- A clear pane that protects a depth camera in the front of a public indoor robot.
- It lies in a recess with round ends, 64 x 21 mm and 1.1 mm deep at the middle. Datum: the recess's centre.
- The recess stands upright in a black panel with a slightly curved face. From its level at the recess's middle, the face comes forward 0.7 mm at the upper end and falls back by up to 0.4 mm along the long sides.
- Behind it is an opening of 59 x 16 mm, so a ledge 2.5 mm wide runs all round.
- The camera's three eyes look through at -22, +4 and +22 mm along the length; they are 9, 11 and 9 mm across.
- A soft foam seal presses on the back. It is 58.4 x 15.4 mm with a hole for each eye, and 2 mm thick, squeezed to 1.4 mm.
- Visitors touch and wipe it. Temperature 10 to 35 °C.
- The outside should be flush, with no visible fixing.
- 100 needed each year.

Visitors will wipe this pane, so I take clear acrylic sheet with a hard coat. It is cut by laser, which follows the round ends without a tool.

The pane is 1 mm thick. With 0.1 mm of elastic adhesive on the ledge it fills the recess's 1.1 mm at the middle and ends flush there. The adhesive shows through the clear pane, so it is black like the panel and covers the whole ledge. The 2.5 mm ledge gives it a continuous band that stays clear of all three eyes.

The seal pushes the pane outward all the time. Soft foam at this squeeze gives about 10 kPa, which makes 6 N on the seal's 626 mm². The band under the pane has 330 mm², so it carries 19 kPa. Tape is trusted with only about 2 kPa of lasting pull, and would creep. A two-part polyurethane adhesive holds several MPa. It must cure before the camera presses on the pane.

The pane is flat and the panel curved. In the curved face the pane lies 0.7 mm deep at the upper end and stands up to 0.4 mm proud along the long sides. A pane shaped to the curve would vary in thickness in front of the eyes and bend their view, so it stays flat. I ask the panel's designer for a flat band round the recess instead, 3 mm wide and level with the recess's middle, that blends into the curve beyond. At the recess's edge this takes 0.7 mm off the panel's face at the upper end and adds up to 0.4 mm along the long sides. The recess is then 1.1 mm deep all round, and the pane with its adhesive ends flush all round. The need for a flush outside hangs on that band.

At 63.6 x 20.6 mm the pane has 0.2 mm of play all round. Acrylic grows by about 0.07 mm per metre and degree, so 64 mm over 25 degrees gains 0.11 mm, which the gap takes. There are no holes or steps: each would start cracks or catch dirt in front of an eye.

CAD program (build123d, mm):

```python
"""Sensor window."""

from build123d import *

SEAM = 0.4
DEPTH_WINDOW = (64, 21)
PANE_T = 1


def level(z):
    """Sketch plane (x, y) that extrudes up."""
    return Plane.XY.offset(z)


def oblong(plane, spot, size, length, mode=Mode.ADD):
    """An upright slot with round ends."""
    with BuildSketch(plane) as slot:
        with Locations(spot):
            SlotOverall(*size, rotation=90)
    extrude(slot.sketch, length, dir=plane.z_dir, mode=mode)


def depth_outline(inset):
    return [s - 2 * inset for s in DEPTH_WINDOW]


with BuildPart() as pane:
    oblong(level(0), (0, 0), depth_outline(SEAM / 2), PANE_T)

result = pane.part
```
